A walking toy has six legs with three pivots each, and I want one pin for all of them: 3.6 million a year, so cost counts in fractions of a cent.

Every pivot is a plastic fork 13 mm wide over its cheeks, with a 9.4 to 9.5 mm gap. A plastic tongue or barrel turns in the gap, in a 2.2 mm bore. The fork's holes are 1.95 mm in acetal and 1.98 mm in ABS, with a 0.3 mm lead-in where the pin enters. The pin has to stay in the fork by itself while the middle piece turns on it, greased.

Take the fork's outer face, on the side of entry, as datum. The pin may not stand out at the far side, and has up to 1.5 mm of room above the datum. A child pulling a foot puts about 260 N across one pin. It is dry indoors.

At this number only a headed pin makes sense: it is cut from wire and upset in one blow, with no chips. C10C steel is made for that.

The shank is 2 mm, so it presses into the fork's holes and leaves 0.2 mm of play in the 2.2 mm bore. With 260 N across it, the two shear planes see 260 / (2 × 3.14) = 41 MPa, which is little for steel. The pin also bends between the cheeks, and there a plastic one of that size would give way. Bending decides for steel too: the middle piece presses over some 9 mm, and the cheeks carry the pin at their middles, 11.2 mm apart. That makes 130 × (5.6 − 2.25) = 436 N mm, and 436 / 0.785 = 555 MPa. Soft C10C yields at about half of that and would stay bent, so the wire must be drawn hard, as for nails, to a yield point of at least 600 MPa. The small head can still be upset from it in one blow.

The shank is 13 mm long, exactly the fork's width, so it fills both cheeks and ends flush. A 3.2 mm head, 0.7 mm high, stops the press at the right depth and stays well under the 1.5 mm of room. Its edge is rounded, as fingers can reach it. The other end has a 0.3 mm chamfer to find the hole.

A plain shank would not be sure to stay in: it is only 0.02 mm larger than the hole in ABS, and the scatter of the moulding and creep use that up. So a straight knurl is rolled on right under the head, again with no chips, 2.2 mm over its crests and 1.5 mm long. It is 0.22 mm larger than the hole in ABS and 0.25 mm larger than the one in acetal. Past the 0.3 mm lead-in it bites over 1.2 mm into the cheek on the side of entry, which is 1.75 mm thick, and stays out of the bore in which the middle piece turns.

The model, in CadQuery:

```python
"""Link pin."""

import math
import cadquery as cq

PIN_D = 2
FORK_OUT = 13
PIN_HEAD = (3.2, 0.7)  # diameter and height
KNURL_D, KNURL_ROOT_D, KNURL_L, KNURL_RIDGES = 2.2, 1.8, 1.5, 16  # over its crests and in its grooves; it ends inside the cheek under the head


def polar(radius, angle):
    return radius * math.cos(math.radians(angle)), radius * math.sin(math.radians(angle))


pin = (
    cq.Workplane("XY", origin=(0, 0, -FORK_OUT))
    .circle(PIN_D / 2)
    .extrude(FORK_OUT - KNURL_L)
    .faces("<Z")
    .edges()
    .chamfer(0.3)
)

# straight knurl that keeps the pin in the fork
knurl = (
    cq.Workplane("XY", origin=(0, 0, -KNURL_L))
    .polyline([polar((KNURL_D if k % 2 else KNURL_ROOT_D) / 2, 180 * k / KNURL_RIDGES) for k in range(2 * KNURL_RIDGES)])
    .close()
    .extrude(KNURL_L)
)

head = (
    cq.Workplane("XY")
    .circle(PIN_HEAD[0] / 2)
    .extrude(PIN_HEAD[1])
    .faces(">Z")
    .edges()
    .fillet(0.3)
)

result = pin.union(knurl).union(head)
```
